This upright carries a field camera robot above its base plate. Heights are from the upright's lower end.

- Below: a flat steel base plate with a 96 mm drain opening, and four steel gussets standing on the diagonals, 220 mm high.
- Above, at 1,123 mm: a steel ring, 114.3 mm outside, with a 105 mm pilot that enters 8 mm.
- A cabinet hangs on the back by two U-bolt clamps for 114.3 mm tube, at 808 and 1,103 mm.
- Ten cables come from the cabinet in a round rubber duct, 50 mm across, which enters straight from the back at 953 mm. Six of them hang in a loop inside and need a clear way of 90 mm.
- Bending in a gale: 1.6 kN·m at the foot and 0.7 kN·m at the duct.
- Outdoors in rain, with condensation inside.
- 150 a year.

The clamps call for a 114.3 mm outside diameter and the cables want a hollow middle, so this is stock tube. S235 welds readily to the plate, gussets and ring.

A 4 mm wall leaves a 106.3 mm bore, which takes the 105 mm pilot with 1.3 mm to spare. The section modulus is 36,900 mm³, so 1.6 kN·m gives 43 MPa at the foot.

The one opening is a 50 mm hole through the back wall only, 953 mm up. It takes about a third off the section's stiffness there. 0.7 kN·m then gives about 30 MPa, and three times that at the hole's edge is still well below the 235 MPa yield.

The tube is sawn square to 1,123 mm and drilled in a jig. Its lower end stays open, so water runs out through the base plate. It is coated after welding.

The model, in OpenSCAD:

```openscad
// Post.

$fn = 96;

BASE_T = 12;
LEVEL_GAP = 15;
BASE_TOP = LEVEL_GAP + BASE_T;
POST_D = 114.3;
POST_WALL = 4;
POST_TOP = 1150;
DUCT_D = 50;
DUCT_Z = 980;

module tube(d, wall, h) {
    linear_extrude(h)
        difference() {
            circle(d = d);
            circle(d = d - 2 * wall);
        }
}

difference() {
    tube(POST_D, POST_WALL, POST_TOP - BASE_TOP);

    // Duct hole, through the back wall only
    translate([0, 0, DUCT_Z - BASE_TOP])
        rotate([-90, 0, 0])
            cylinder(d = DUCT_D, h = POST_D);
}
```
